- Two of these join the waist of a robot figure to its shoulders, 80 mm apart.
- Datum: the top of the 3 mm steel trunk floor, at the upright's centre, where the floor has a 10 mm vent hole.
- Above lies a steel shoulder bar, a 25 mm square tube across the figure, centred over the upright. Its underside is 298.5 mm up.
- On the side toward its partner, a 4 mm steel gusset stands against it to 66 mm up.
- A flat bulkhead, 6 mm thick, lies against its front, 12.5 mm ahead of the centre. It has 4.5 mm holes on the upright's middle line, 92 and 269 mm up, and is screwed on from the front only.
- A guest who leans on the figure's tray bends the pair forward with 136 N m. In the worst case one upright takes nearly all of it.
- Indoors, under a cover. Yearly need: 300.

Bending decides this upright. I use 25 x 25 mm steel tube: it is as wide as the shoulder bar, so their faces line up for the weld, and its front lands 12.5 mm ahead of centre, flat against the bulkhead.

The weakest sections are at the two bulkhead screws, where a 6 mm hole takes metal out of the front wall. With a 2 mm wall and the whole 136 N m on one tube, the stress there is about 136,000 / 1,025 = 133 MPa, against a yield of 235.

The bulkhead's screws can't have loose nuts inside a closed tube, so the two holes take M4 rivet nuts. They go through the front wall only; the rear one stays whole.

The tube is sawn square at 298.5 mm, drilled in a jig, and welded to floor, gusset and bar. Powder coating follows on the whole frame.

The model, in CadQuery:

```python
"""Spine tube."""

import cadquery as cq

WAIST_Z = 960
SHOULDER_Z = 1274
DECK_T = 3
RIVET_NUT = {4: (6, 8, 5), 5: (7, 9.5, 6)}                  # flush rivet nuts: body and hole, length as set, thread
TUBE = 25
FRAME_WALL = 2
TUBE_R = 3
SPINE_Z = WAIST_Z + DECK_T
BULKHEAD_SCREW_Z = (1055, 1232)
BAR_BOTTOM = SHOULDER_Z - TUBE / 2


def facing(y):
    """A plane across Y whose own x and y are the robot's X and Z; it looks forward."""
    return cq.Workplane("XZ", origin=(0, y, 0))


def tube_radius(wall):
    return max(TUBE_R, wall + 1)


def rounded_bar(size, radius, length):
    return cq.Workplane("XY").rect(size, size).extrude(length).edges("|Z").fillet(radius)


def box_tube(wall, length):
    outer = rounded_bar(TUBE, tube_radius(wall), length)
    bore = rounded_bar(TUBE - 2 * wall, tube_radius(wall) - wall, length)
    return outer.cut(bore)


holes = (
    facing(-TUBE / 2)
    .pushPoints([(0, z - SPINE_Z) for z in BULKHEAD_SCREW_Z])
    .circle(RIVET_NUT[4][0] / 2)
    .extrude(-2 * FRAME_WALL)
)
tube = box_tube(FRAME_WALL, BAR_BOTTOM - SPINE_Z).cut(holes)

result = tube
```
